A vacuum lifting beam carries its suction pads in pairs, and this arm holds one pair, crosswise under the main beam. Its middle is fixed beneath a steel carrier that covers 60 mm of its length. On each side a pad hangs from a sliding sleeve, 65 mm long and 47 mm square inside with 2 mm corner radii; a hand knob in the sleeve presses on the arm's side. The sleeves must slide until their centres are 450 mm from the arm's middle, and must never come off the ends. Each pad pulls down with up to 2.9 kN. The arm works indoors, in dust and oil, and 200 are needed a year.

The worst case is a pad fully out, 420 mm beyond the carrier's edge: 2.9 kN × 420 mm = 1.22 kN·m. A 45 × 45 × 4 mm square tube has a section modulus of about 7,680 mm³, so it sees 159 MPa. In S355 that leaves a factor of 2.2.

The 45 mm outside gives the sleeves 1 mm of play a side, and the tube's 6 mm corner radii clear their 2 mm ones. Stock tube needs only sawing and drilling.

The arm is 1,000 mm long. An 8 mm hole runs down through it 12 mm from each end, for a spring pin that stops the sleeve. The pin's near side is 484 mm from the middle, so the sleeve's centre reaches 451 mm. The holes lie outboard of the pads, where the arm carries no bending.

The part in FreeCAD (millimetres):

```python
"""Crossarm."""

import FreeCAD as App
import Part
from FreeCAD import Vector

ARM_L, ARM_W, TUBE_WALL, TUBE_R = 1000, 45, 4, 6
SPRING_PIN_D = 8
END_PIN_IN = 12


def rounded_bar(width, height, length, radius):
    bar = Part.makeBox(width, length, height, Vector(-width / 2, -length / 2, -height / 2))
    long_edges = [e for e in bar.Edges if abs(e.Length - length) < 1e-6]
    return bar.makeFillet(radius, long_edges)


def box_section(width, height, wall, radius, length):
    outer = rounded_bar(width, height, length, radius)
    inner = rounded_bar(width - 2 * wall, height - 2 * wall, length, radius - wall)
    return outer.cut(inner)


arm = box_section(ARM_W, ARM_W, TUBE_WALL, TUBE_R, ARM_L)
pin_y = ARM_L / 2 - END_PIN_IN
for y in (-pin_y, pin_y):
    arm = arm.cut(Part.makeCylinder(SPRING_PIN_D / 2, ARM_W, Vector(0, y, -ARM_W / 2)))

result = arm
Part.show(result)
```
